Design the touch bumper of an indoor robot. Datum: the floor under the drive axle's middle; all the fittings are 76.5 mm up.
- It covers the front and both front corners, and slides in a groove between heights 55 and 98. The groove's floor is 223 ahead in the middle, and 226.5 to either side at the groove's rear end, which lies 73 ahead. It curves with a radius of 1400 in front, 77 round the corners and 2000 along the sides. The groove's lower face falls to 51 in front.
- It moves back 8 mm and floats 4 mm sideways.
- Two M5 shoulder screws hold it, at ±140; their shoulders end 225 ahead.
- Two springs, 13 mm outside and 11.4 inside, press on it 242.5 ahead, at ±110.
- Light barriers at ±168 have a level gap of 5 mm, with the beam 203 ahead. They must trip within 2 mm of travel.
- It may reach 260 ahead and 265 to either side.
- The robot can push with 306 N when blocked: two motors with a peak of 13 N m each, on wheels of 170 mm.

It gets hit for a living, so I mould it in PC-ABS, tougher than plain ABS, with a 2.5 mm wall. It is a channel about 40 mm high, open to the rear. Its inner rims stop 8 mm short of the groove's floor in front and 4 mm short at the sides, so they give the travel and float. At the end of travel the rims land on that floor and take the 306 N, so the springs and screws don't.

The outside reaches 250 mm ahead and, at its rear ends, 253 to each side, or 257 with the float. Its upper and lower faces are bevelled, which keeps the rims clear of the groove's edges.

Everything else points rearward, so the tool opens straight: two bosses for M5 inserts, two pads with spigots that hold the springs, and two flags. Each flag is 14 mm wide and 1.8 thick, which leaves 1.6 mm above and below in the barrier. Its tip waits 1.2 mm before the beam.

The model, in build123d:

```python
"""Bumper."""

import math
from functools import cache
from build123d import *

SIDES = (1, -1)
UP = (Align.CENTER, Align.CENTER, Align.MIN)
DOWN = (Align.CENTER, Align.CENTER, Align.MAX)
DRAFT = 1
THIN = 2.5  # the bumper's wall
FAR = 300  # beyond every shell
SHELL_FLANK, SHELL_WAIST = 2000, 45  # radius of the sides, and the y at which the full outline is widest
BUMPER_Z0, BUMPER_Z1, BUMPER_BEVEL = 55, 98, (25, 7.5)
BUMPER_Z = (BUMPER_Z0 + BUMPER_Z1) / 2
BUMPER_HALF, BUMPER_NOSE, BUMPER_CORNER, BUMPER_END = 257, 250, 96, -82
BUMPER_TRAVEL, BUMPER_FLOAT = 8, 4  # backward, and to either side
GROOVE_HALF, GROOVE_NOSE, GROOVE_CORNER = 230, 223, 77  # floor of the cowl's groove, in which the bumper's rims slide
GUIDE_X = 140
GUIDE_SEAT = -209
GUIDE_L = 16
GUIDE_HEAD = (10, 4.5)
RETURN_X, RETURN_SEAT, RETURN_SPIGOT = 110, -220, 5  # bumper springs
RETURN_L = 22.5
RETURN_D = 13
RETURN_WIRE = 0.8
FLAG_X, FLAG_W, FLAG_T, FLAG_TRIP = 168, 14, 1.8, 1.2  # a flag at each corner breaks a beam after that travel
BARRIER_Y = -195
BARRIER_BEAM = 8


def plan(half, nose, corner, z=0, inset=0, tail=None, waist=0, bow=1400, flank=1200):
    """A rounded outline at height z with crowned ends (radius bow) and sides (radius flank), widest at y = waist."""
    side = Vector(half - flank, waist)

    def quarter(end, way):
        hub = Vector(0, end - way * bow)
        gap, a, b = (side - hub).length, bow - corner, flank - corner
        along, u = (a * a - b * b + gap * gap) / (2 * gap), (side - hub).normalized()
        centre = hub + u * along + Vector(u.Y, -u.X) * (way * math.sqrt(a * a - along * along))
        rays = (centre - hub).normalized(), (centre - side).normalized()
        return [Vector(0, end - way * inset), *(centre + ray * (corner - inset) for ray in (rays[0], (rays[0] + rays[1]).normalized(), rays[1]))]

    right = [*quarter(-nose, -1), Vector(half - inset, waist), *quarter(tail or nose + 2 * waist, 1)[::-1]]
    ring = [(p.X, p.Y, z) for p in right[1:]] + [(-p.X, p.Y, z) for p in right[-2::-1]]
    return Face(Wire([Edge.make_three_point_arc(ring[k], ring[k + 1], ring[(k + 2) % 16]) for k in range(0, 16, 2)]))


def panel(length, width, radius):
    with BuildSketch() as shape:
        RectangleRounded(length, width, radius)
    return shape.sketch.face()


def cone(at, way, d, length, draft=DRAFT):
    """A boss or core pin, d across at its end; it widens along way."""
    return Solid.make_cone(d / 2, d / 2 + length * math.tan(math.radians(draft)), length, Plane(at, z_dir=way))


def groove_floor(half, nose, inset=0):
    return plan(half, nose, GROOVE_CORNER, 0, inset, waist=SHELL_WAIST, flank=SHELL_FLANK)


def facing(x, y, way, z=BUMPER_Z):
    """An upright plane that looks along y."""
    return Plane((x, y, z), x_dir=(1, 0, 0), z_dir=(0, way, 0))


def blade(plane, size, length, draft=DRAFT):
    """A rib or a core of that width, height and corner radius at the plane; it widens along the plane's z."""
    grow = 2 * length * math.tan(math.radians(draft))
    with BuildPart() as body:
        loft([plane * panel(*size), plane.offset(length) * panel(size[0] + grow, size[1] + grow, size[2])], ruled=True)
    return body.part


def spring_seat(x, y, way):
    """A flat pad with a spigot for one end of a bumper spring."""
    bore = RETURN_D / 2 - RETURN_WIRE - 0.3
    with BuildPart() as seat:
        with Locations(facing(x, y, way)):
            Cylinder(RETURN_D / 2 + 0.5, 3, align=DOWN)
            Cone(bore, bore - 0.2, RETURN_SPIGOT, align=UP)
            Cone(bore - 1.7, bore - 1.5, RETURN_SPIGOT, align=UP, mode=Mode.SUBTRACT)
    return seat.part


def bumper_body(wall):
    with BuildPart() as body:
        extrude(plan(BUMPER_HALF, BUMPER_NOSE, BUMPER_CORNER, BUMPER_Z0 + wall, wall, waist=SHELL_WAIST, flank=SHELL_FLANK), amount=BUMPER_Z1 - BUMPER_Z0 - 2 * wall, dir=(0, 0, 1))
        for end in (0, -1):
            rim = body.faces().sort_by(Axis.Z)[end]
            chamfer(rim.edges(), BUMPER_BEVEL[0] - wall * 0.8, BUMPER_BEVEL[1] - wall * 0.24, reference=rim)
        fillet([e for e in body.edges() if e.geom_type == GeomType.CIRCLE and abs(e.center().Z - BUMPER_Z) < BUMPER_Z1 - BUMPER_Z - 6], 7 - wall)
    return body.part


@cache
def bumper_skin():
    with BuildPart() as skin:
        add(bumper_body(0))
        split(bisect_by=Plane.XZ.offset(-BUMPER_END))
    return skin.part


@cache
def bumper_room():
    with BuildPart() as room:
        add(bumper_body(THIN))
        extrude(groove_floor(GROOVE_HALF + BUMPER_FLOAT, GROOVE_NOSE + BUMPER_TRAVEL), amount=FAR, dir=(0, 0, 1))
        for s in SIDES:
            add(cone((s * GUIDE_X, GUIDE_SEAT - GUIDE_L, BUMPER_Z), (0, -1, 0), GUIDE_HEAD[0], 18), mode=Mode.SUBTRACT)
            with Locations(facing(s * GUIDE_X, GUIDE_SEAT - GUIDE_L, -1)):
                Cylinder(3, 10, align=UP)  # seat of an M5 insert
                Cone(2.9, 2.6, 15.3, align=UP)
            add(spring_seat(s * RETURN_X, RETURN_SEAT - RETURN_L, 1), mode=Mode.SUBTRACT)
            add(blade(facing(s * FLAG_X, BARRIER_Y - BARRIER_BEAM - FLAG_TRIP, -1), (FLAG_W, FLAG_T, 0.5), 35, 0.6), mode=Mode.SUBTRACT)
    return room.part


skin = bumper_skin()
room = bumper_room()

with BuildPart() as shell:
    add(skin)
    add(room, mode=Mode.SUBTRACT)

result = shell.part
```
